Two joints of a small robot arm hold the same servo, and one design should serve both: 100 a year. The servo lies on its side. From the middle of its lugs' seating plane, its M2 lug holes are at ±20 mm along it and ±4 mm across; its case is 33 x 16.5 mm and reaches 20 mm back, and its output is 8.25 mm off the middle. At the shoulder, the cradle stands on a flat top with M2.5 threads at ±20 mm, 7.5 and 15.5 mm back; the output must be 10.25 mm above it, and a free bearing on the same axis starts 27.1 mm back. At the wrist, it hangs by its rear on a wall with M2 holes at ±4 mm, 7.5 and 13.5 mm up from the cradle's base. A stalled servo gives 1.5 N m.

Every face the cradle needs is flat, so I bend it from one piece of 1.5 mm 5052: a floor, two front tabs for the lugs and a back wall. At stall the lugs push on the tabs with 1.5 / 0.040 = 38 N, in the plane of the sheet, where it is stiff. The floor has to pass this on across its thickness, though. At the shoulder its screws are close behind the tabs. At the wrist only the back wall is held, so the whole 1.5 N m twists the floor. Across its holes 32.6 mm of width is left, and the shear stress is 3 x 1500 / (32.6 x 1.5²) = 61 MPa. 5052-H32 yields in shear at about 110 MPa, so the floor holds, but it gives by about 1° at stall.

The floor is 46 mm long. That puts the shoulder's screws outside the 33 mm case, so their heads clear it by about 1 mm. The case itself lies 0.5 mm above the floor.

The back wall stands 22.1 mm behind the lugs. The 2.1 mm behind the case takes the wrist's 1.6 mm screw heads. A 4.2 mm hole on the output's axis holds a 5 mm standoff for the free bearing. It is repeated on the other side, so the servo can go in either way round.

Three 4 mm holes lighten the floor. The M2 holes lie near bends and would distort, so they are drilled after bending.

The model, in build123d:

```python
"""Servo cradle. The shoulder's is screwed on by its floor, the wrist's by its back wall."""

from itertools import pairwise
from build123d import *

CLEAR = {2: 2.2, 2.5: 2.7, 3: 3.4, 4: 4.5, 5: 5.5, 6: 6.6}
STANDOFF_D = 4.2
SERVO_L, SERVO_W, SERVO_BELOW = 33, 16.5, 20
SERVO_OFFSET = SERVO_L / 2 - SERVO_W / 2
LUG_PITCH = (40, 8)
SHEET, BEND_R = 1.5, 1.5
CRADLE_L, CRADLE_WALL_L, CRADLE_TAB, CRADLE_R, RELIEF = 46, 40, 6, 1.5, 0.5
CRADLE_AXIS = SHEET + 0.5 + SERVO_W / 2
CRADLE_H = CRADLE_AXIS + SERVO_W / 2
CRADLE_DEEP = SERVO_BELOW + 2.1
CRADLE_HOLE_YS, CRADLE_LIGHT_D = (-7.5, -15.5), 4
JOINT_PITCH, JOINT_ZS = 8, (7.5, 13.5)  # the screws that hold the back wall to the wrist's wall
LUG_HOLES = [(SERVO_OFFSET + sx * LUG_PITCH[0] / 2, sy * LUG_PITCH[1] / 2) for sx in (-1, 1) for sy in (-1, 1)]
TAB_HOLES = [(x - SERVO_OFFSET, CRADLE_AXIS + y) for x, y in LUG_HOLES]
CRADLE_HOLES = [(sx * LUG_PITCH[0] / 2, y) for sx in (-1, 1) for y in CRADLE_HOLE_YS]
JOINT_HOLES = [(sx * JOINT_PITCH / 2, z) for sx in (-1, 1) for z in JOINT_ZS]


def bent_section(plane, points, thick=SHEET, radius=BEND_R):
    """The section of a sheet that is bent along a centre line."""
    line = [Vector(p) for p in points]
    ways = [(b - a).normalized() for a, b in pairwise(line)]
    turns = list(zip([ways[0], *ways], [*ways, ways[-1]]))
    shifts = [(a + b).rotate(Axis.Z, 90) * (thick / 2 / (1 + a.dot(b))) for a, b in turns]
    with BuildSketch(plane) as section:
        Polygon(*[p - s for p, s in zip(line, shifts)], *[p + s for p, s in zip(line, shifts)][::-1], align=None)
        for point, shift, (a, b) in list(zip(line, shifts, turns))[1:-1]:
            inward = shift if a.cross(b).Z > 0 else -shift
            fillet(section.vertices().sort_by_distance(point + inward)[0], radius)
            fillet(section.vertices().sort_by_distance(point - inward)[0], radius + thick)
    return section.sketch


def holes(plane, centres, diameter):
    with BuildSketch(plane) as pattern:
        with Locations(*centres):
            Circle(diameter / 2)
    return pattern.sketch


def cradle_floor(deep, t):
    """Where a cradle's floor is flat, between the bends of its back wall and of its tabs; each bend's radius is t."""
    return -deep + t + RELIEF, -2 * t - RELIEF


def make_cradle(deep, t):
    """The servo lies on its side over the floor, its lugs on the two tabs at y = 0; the back wall carries the free bearing.
    z = 0 is under the floor, and the middle of the lugs' seat is CRADLE_AXIS above it."""
    mid, (back, front) = SHEET - t / 2, cradle_floor(deep, t)
    with BuildPart() as cradle:
        with BuildSketch(Plane.XY.offset(SHEET)):
            with Locations((0, back)):
                Rectangle(CRADLE_L, front - back, align=(Align.CENTER, Align.MIN))
        extrude(amount=-t)
        extrude(bent_section(Plane.YZ, [(back, mid), (-deep - t / 2, mid), (-deep - t / 2, CRADLE_H)], t, t), CRADLE_WALL_L / 2, both=True)
        for side in (-1, 1):
            plane = Plane.YZ.offset(side * (CRADLE_L - CRADLE_TAB) / 2)
            extrude(bent_section(plane, [(front, mid), (-t / 2, mid), (-t / 2, CRADLE_H)], t, t), CRADLE_TAB / 2, both=True)
        fillet(cradle.edges().filter_by(Axis.Y).group_by(Axis.Z)[-1], CRADLE_R)
        with Locations(*[(side * SERVO_OFFSET, front - t - CRADLE_LIGHT_D / 2) for side in (-1, 1)], (0, CRADLE_HOLE_YS[1])):
            Hole(CRADLE_LIGHT_D / 2)
        extrude(holes(Plane.XZ, TAB_HOLES, CLEAR[2]), t, mode=Mode.SUBTRACT)
        extrude(holes(Plane.XZ.offset(deep), [(side * SERVO_OFFSET, CRADLE_AXIS) for side in (-1, 1)], STANDOFF_D), t, mode=Mode.SUBTRACT)
    return cradle.part


with BuildPart() as cradle:
    add(make_cradle(CRADLE_DEEP, SHEET))
    with Locations(*CRADLE_HOLES):
        Hole(CLEAR[2.5] / 2)
    extrude(holes(Plane.XZ.offset(CRADLE_DEEP), JOINT_HOLES, CLEAR[2]), SHEET, mode=Mode.SUBTRACT)

result = cradle.part
```
